Two upright side pieces at the nose of a camera quadcopter take a camera's bracket with M3 screws at adjustable height, and serve as front feet when the landing gear is off, each carrying up to 6 N. Measured up from the bench and aft from the airframe's datum, each stands between two 1.5 mm plates whose facing surfaces are at heights 30 and 51 mm, in mortises 1.6 mm wide, 7.1 mm long in the lower plate and 6.95 mm in the upper, centred at −147 mm; the plates' front edge there is at about −157 mm. The piece is bonded into the lower plate, but the upper plate must lift off again. Yearly need: 4,000.

Both jobs lie in one upright plane, so the cheek is a single flat profile, routed from 1.5 mm phenolic laminate to fit the mortises.

One tenon, 7 mm long and 24 mm high, passes through both plates. It has 0.1 mm of play for the bond in the lower plate and a 0.05 mm press in the upper, which so comes off. Behind the plates' front edge the cheek fills the 21 mm between them, so a push on the foot goes up into the upper plate. Small round reliefs at the tenon's roots let the shoulders sit flat.

In front of the edge the cheek drops to the bench. Its rear side stands at −158 mm beside the lower plate, about 1 mm clear, and steps back below it to give a foot 32 mm long over its rounded corners.

Three upright slots, 3.2 mm wide and 38 mm long, let an M3 bracket move up and down. Their 7.2 mm pitch leaves 4 mm bars between them. The front edge has two shallow nicks.

CAD program (build123d, mm):

```python
"""Camera cheek. Lies flat; its x runs aft from the airframe's datum and its y up from the bench. Its slots take a camera's bracket, and it is the nose's foot without skids."""

from build123d import *

PLATE_T = 1.5
GAP = 21  # between the main plates
BELLY_Z = 28.5  # underside of the bottom plate
FLOOR_Z = BELLY_Z + PLATE_T
AXIS_Z = FLOOR_Z + GAP / 2
ROOF_Z = FLOOR_Z + GAP
CLEAR_M3 = 3.2
CUT_R = 0.8  # inside corners left by the router
TENON_L = 7
CHEEK_FRONT = -186
CHEEK_BACK = -154
CHEEK_HEEL = -140
CHEEK_WAIST, CHEEK_WAIST_Z = -158, 15
TENON_Y = -147
CHEEK_SLOT_Y, CHEEK_SLOT_PITCH, CHEEK_SLOT_Z, CHEEK_SLOT_L = -171, 7.2, 23, 38
CHEEK_NICKS = (16, 37)


def rounded(corners, radius=CUT_R):
    """A polygon of (x, y) or (x, y, radius) with every corner rounded."""
    with BuildSketch(mode=Mode.PRIVATE) as shape:
        Polygon(*[c[:2] for c in corners], align=None)
        for c in corners:
            fillet(shape.vertices().sort_by_distance((c[0], c[1], 0))[0], c[2] if len(c) > 2 else radius)
    face = shape.sketch.face()
    return face if face.normal_at().Z > 0 else -face


a, b = TENON_Y - TENON_L / 2, TENON_Y + TENON_L / 2
outline = [(CHEEK_FRONT, 0, 2), (CHEEK_BACK, 0, 2), (CHEEK_BACK, CHEEK_WAIST_Z - 2, 2), (CHEEK_WAIST, CHEEK_WAIST_Z + 1, 2), (CHEEK_WAIST, FLOOR_Z), (CHEEK_HEEL, FLOOR_Z), (CHEEK_HEEL, ROOF_Z), (CHEEK_FRONT, ROOF_Z, 2)]
with BuildPart() as cheek:
    with BuildSketch():
        add(rounded(outline))
        with Locations((TENON_Y, AXIS_Z)):
            RectangleRounded(TENON_L, GAP + 2 * PLATE_T, 0.3)
        with Locations(*[(y, z) for y in (a - CUT_R, b + CUT_R) for z in (FLOOR_Z, ROOF_Z)]):  # reliefs at the tenons' roots
            Circle(CUT_R, mode=Mode.SUBTRACT)
        with Locations(*[(CHEEK_FRONT - 1, z) for z in CHEEK_NICKS]):
            Circle(2.2, mode=Mode.SUBTRACT)
        with Locations((CHEEK_SLOT_Y, CHEEK_SLOT_Z)):
            with GridLocations(CHEEK_SLOT_PITCH, 0, 3, 1):
                SlotOverall(CHEEK_SLOT_L, CLEAR_M3, rotation=90, mode=Mode.SUBTRACT)
    extrude(amount=PLATE_T)

result = cheek.part
```
